Grit must be wiped off an oiled dovetail way before it gets under the saddle of a hand-fed grinder, which runs back and forth over 170 mm. Measured from the way's middle line and its flats, each flank is laid out from 50.5 mm out, leaning outward at 60 degrees to a height of 18.3 mm and upright from there to 20 mm. Its lowest 3 mm are relieved, cut back upright to 49.5 mm out. Each flat ends 89 mm out; the saddle's rear face takes two M4 screws per side, 72 and 84 mm out and 10 mm up. Each screw passes through a spacer sleeve 7 mm across and 2.5 mm long, on which a steel plate is clamped with its edges 1 mm clear of the way; one wiper is needed on each side, 1,000 a year in all.

The wiper has to touch the way all day without marking it, and felt does that while holding some of the way oil. It is laser-cut from 3 mm sheet, so no cutting die is needed.

Its two working edges follow the flat and the 60 degree flank, and are cut about 0.4 mm past both, so the felt is always lightly pressed on. The steel plate backs it to within 1 mm of the way, and only a narrow lip is left free to bend.

A felt that followed the flank alone would leave the relief at its foot open: a gap 3 mm high and 1.1 to 2.3 mm wide, through which grit could get under the saddle. So the felt has a toe there that reaches in to 49.1 mm out and 3.4 mm up, and presses on the relief's sides as well. The plate doesn't follow it in, so about 4 mm of the toe are free to bend too.

The sleeves are 2.5 mm long, so the plate squeezes the felt by 0.5 mm and then stops on metal. The screws can be tightened fully without crushing it. Holes of 7.2 mm fit closely over the 7 mm sleeves and keep the edges in place.

Both faces are alike, so one shape turned over serves left and right.

CAD program (build123d, mm):

```python
"""Way wiper, drawn lying flat. Origin: on the way's middle line, at the level of its flats; x points outward, y is the height and z the thickness."""

import math
from build123d import *

RIGHT = (1, 0, 0)
BACK = (0, 1, 0)
UP = (0, 0, 1)
DOVE_W = 124
DOVE_H = 20
DOVE_ANGLE = 60
DOVE_LAND = 1
DOVE_RELIEF = 3
SADDLE_W = 184
WIPER_T = 3
WIPER_H = 19
WIPER_SCREWS = (72, 84)
WIPER_BITE = 0.4
WIPER_SPACER_D = 7
DOVE_FOOT = DOVE_W / 2 - DOVE_H / math.tan(math.radians(DOVE_ANGLE))


def tan(angle):
    return math.tan(math.radians(angle))


def frame(at, way=UP, turn=0):
    """A place whose z points along way, turned about it; before the turn, its x lies along x, or along y if way does."""
    return Plane(at, x_dir=BACK if abs(Vector(way).X) > 0.999 else None if Vector(way).X else RIGHT, z_dir=way).location * Rot(0, 0, turn)


def outline(points, plane=Plane.XY, radius=0):
    with BuildSketch(plane) as sketch:
        with BuildLine():
            Polyline(*points, close=True)
        make_face()
        if radius:
            fillet(sketch.vertices(), radius)
    return sketch.sketch


def boss(places, way, d, length, mode=Mode.ADD):
    with Locations(*[frame(at, way) for at in places]):
        Cylinder(d / 2, length, align=(Align.CENTER, Align.CENTER, Align.MIN), mode=mode)


def drill(places, way, d, depth):
    boss(places, way, d, depth, Mode.SUBTRACT)


thickness = WIPER_T
gap = -WIPER_BITE
hole = WIPER_SPACER_D + 0.2

with BuildPart() as blade:
    flank = [(DOVE_FOOT + gap + z / tan(DOVE_ANGLE), z) for z in (WIPER_H, DOVE_RELIEF - gap)]
    # Toe that fills the relief at the foot of the flank
    toe = [(DOVE_FOOT - DOVE_LAND + gap, z) for z in (DOVE_RELIEF - gap, gap)]
    extrude(outline([*flank, *toe, (SADDLE_W / 2 - 1, gap), (SADDLE_W / 2 - 1, WIPER_H)], radius=1), thickness, dir=UP)
    drill([(x, DOVE_H / 2, 0) for x in WIPER_SCREWS], UP, hole, thickness)

result = blade.part
```
